Eight plug springs must form one unit that slides into a socket housing. Measure forward from the board's front face and up from the middle spring level (mm).

The springs are bronze, 0.4 thick, at 1.02 pitch on three levels 1.0 apart: from the left, seen from the plug, their roots lie low, high, middle, low, high, middle, low, high. They are widest, 1.0, at 1.8 forward and must be free to bend beyond 3.3. Their tails are wave soldered through the board. A plug lifts each with 1.3 N at 13.8 forward.

The housing's roof is 3.7 up. Beyond 10.8 forward there is a channel 11.3 wide with its floor 0.5 up; nearer the board the room is 12.1 wide. Above the floor's level it is 14.7 wide up to 9.6 forward. Two roof windows, 5.5 to 7.35 off centre, run from 2.1 to 4.9 forward. Their rear edges must lock the unit, from 0.6 above the roof.

UL 94 V-0, indoors, 1,000,000 a year.

Soldering heat reaches this piece through the tails, so I choose PBT-GF30 V0 and mould it round the springs. The mould opens up and down, across them.

A bar 2.8 thick grips the springs from 0.5 to 3.3 forward. Their widest place lies inside it, so they can't slide either way. The 0.5 gap keeps the bar off the solder joints.

The plug lifts all eight with 10.4 N, far in front of the bar. Two rails therefore run forward to 14.3, past the point of lift, and bear on the housing's roof there. They have lead-ins at the front, and feet at the back that stand on the board.

Outriggers on the rails carry two lances, 1.0 thick and about 6 long, which point backward. Each dips 0.35 to pass the window's edge. That strains it by 1.5 × 1.0 × 0.35 / 5.95² = 1.5 %, a little more with its stiff head, against a break near 2.5 %.

The model, in CadQuery:

```python
"""Contact holder. A bar across the springs' roots, between two rails that stand on the board and slide into the housing.

y runs backward from the socket's front: the board's front face is at y = 20.8, and the middle spring level at z = 13.2.
"""

from math import radians, sqrt, tan
import cadquery as cq

DRAFT, SHUT_DRAFT = 0.5, 3  # degrees; the housing's mould opens along y, the plug's axis, and the holder's along z
SLOPE = tan(radians(DRAFT))
PLAY = 0.1
WALL = 1.1
NOSE_H = 16
NOSE_L = 10.1
NOSE_Z = 2
NOSE_TOP = NOSE_Z + NOSE_H
WIDTH = 17
HEIGHT = 21.4
SEAM_Y, FLANGE_Y = 20.8, 18.7
WINDOW_Y = 15.9
ROOF_Z = NOSE_TOP - WALL
STEP_Y = NOSE_L + WALL
CHANNEL_W = 11.3
CHANNEL_Z = 13.7
PITCH = 1.02
PIN_X = [(k - 3.5) * PITCH for k in range(8)]  # contacts 1 to 8
STRIP_T = 0.4
CROSS_W, ROOT_W, TAIL_W = 0.55, 1.0, 0.4
CROWN_Y = 7
CROSS_END, ANCHOR_Y = 11.2, 19
MIDDLE_Z, LEVEL = 13.2, 1.0
SIDES = [1, -1, 0, 1, -1, 0, 1, -1]
HOLDER_Y, HOLDER_END, HOLDER_Z, RAIL_GAP = 17.5, 20.3, 11, 8.7
HOLDER_W, HOLDER_TOP = CHANNEL_W - 2 * PLAY, ROOF_Z - (NOSE_L - CROWN_Y) * SLOPE  # its rails bear on the roof over the crowns
LANCE_X, LANCE_W, LANCE_TOP, LANCE_END = 6.75, 1.0, 17.85, FLANGE_Y - 0.25
LANCE_Y, LANCE_T, LANCE_CATCH = 12.5, 1.0, 17.5
BOARD_T = 1.6
BOARD_Y = SEAM_Y + BOARD_T  # its back


def profile(points, x0=-WIDTH, x1=WIDTH):
    """A side outline of (y, z) points, extruded from x0 to x1."""
    return cq.Workplane("YZ", origin=(x0, 0, 0)).polyline(points).close().extrude(x1 - x0)


def slab(w, y0, y1, big, small, corner=0, draft=DRAFT):
    """A drafted bar along z, from its big end to its small one; corner: a lead-in on its two front edges."""
    sections = []
    for z, inset in ((big, 0), (small, abs(small - big) * tan(radians(draft)))):
        x, near, far = w / 2 - inset, y0 + inset, y1 - inset
        points = [(x, far), (-x, far)]
        if corner:
            c = corner - inset * (2 - sqrt(2))  # the lead-in is drafted like the sides
            points += [(-x, near + c), (-x + c, near), (x - c, near), (x, near + c)]
        else:
            points += [(-x, near), (x, near)]
        sections.append(cq.Wire.makePolygon([cq.Vector(px, py, z) for px, py in points], close=True))
    return cq.Workplane(obj=cq.Solid.makeLoft(sections, True))


def spring_root(x, side):
    """The level root of a spring. The widest place is its anchor in the holder."""
    rows = [(CROSS_END, CROSS_W), (ANCHOR_Y, ROOT_W), (ANCHOR_Y + 0.6, TAIL_W), (BOARD_Y, TAIL_W)]
    outline = [(w / 2, y) for y, w in rows] + [(-w / 2, y) for y, w in reversed(rows)]
    origin = (x + side * PITCH, 0, MIDDLE_Z + side * LEVEL - STRIP_T / 2)
    return cq.Workplane("XY", origin=origin).polyline(outline).close().extrude(STRIP_T)


rail_z, front = CHANNEL_Z + PLAY, CROWN_Y - 0.5
low, high = MIDDLE_Z - LEVEL - STRIP_T, MIDDLE_Z + LEVEL + STRIP_T

lance = (
    slab(LANCE_W, STEP_Y + 3 * PLAY, LANCE_END, HOLDER_TOP, HOLDER_TOP - LANCE_T)
    .union(slab(LANCE_W, WINDOW_Y + PLAY, LANCE_END, HOLDER_TOP, LANCE_TOP))
    .cut(profile([(WINDOW_Y, LANCE_CATCH - 3 * PLAY), (WINDOW_Y + 1, LANCE_TOP - 0.15), (LANCE_END, LANCE_TOP), (WINDOW_Y, HEIGHT)]))
)

# rails, with a lead-in at the front and feet at the back, and the lances' outriggers
holder = (
    slab(HOLDER_W, front, SEAM_Y, HOLDER_TOP, HOLDER_Z, corner=0.5)
    .cut(profile([(front, rail_z + 0.5), (front + 1, rail_z), (HOLDER_Y - 1, rail_z), (HOLDER_Y, HOLDER_Z), (front, HOLDER_Z)]))
    .union(slab(2 * LANCE_X, STEP_Y + 3 * PLAY, LANCE_Y, HOLDER_TOP, HOLDER_TOP - LANCE_T))
)
for z in (HOLDER_TOP, HOLDER_Z):
    holder = holder.cut(slab(RAIL_GAP, 0, BOARD_Y, MIDDLE_Z, z, draft=-SHUT_DRAFT))

# bar
holder = holder.union(
    profile([(HOLDER_Y, low), (HOLDER_Y, high), (HOLDER_Y + PLAY, high + WALL), (HOLDER_END - PLAY, high + WALL), (HOLDER_END, high), (HOLDER_END, low),
             (HOLDER_END - PLAY, HOLDER_Z), (HOLDER_Y + PLAY, HOLDER_Z)], -(HOLDER_W - WALL) / 2, (HOLDER_W - WALL) / 2)
)
for x, side in zip(PIN_X, SIDES):
    holder = holder.cut(spring_root(x, side))
for x in (-LANCE_X, LANCE_X):
    holder = holder.union(lance.translate((x, 0, 0)))

result = holder
```
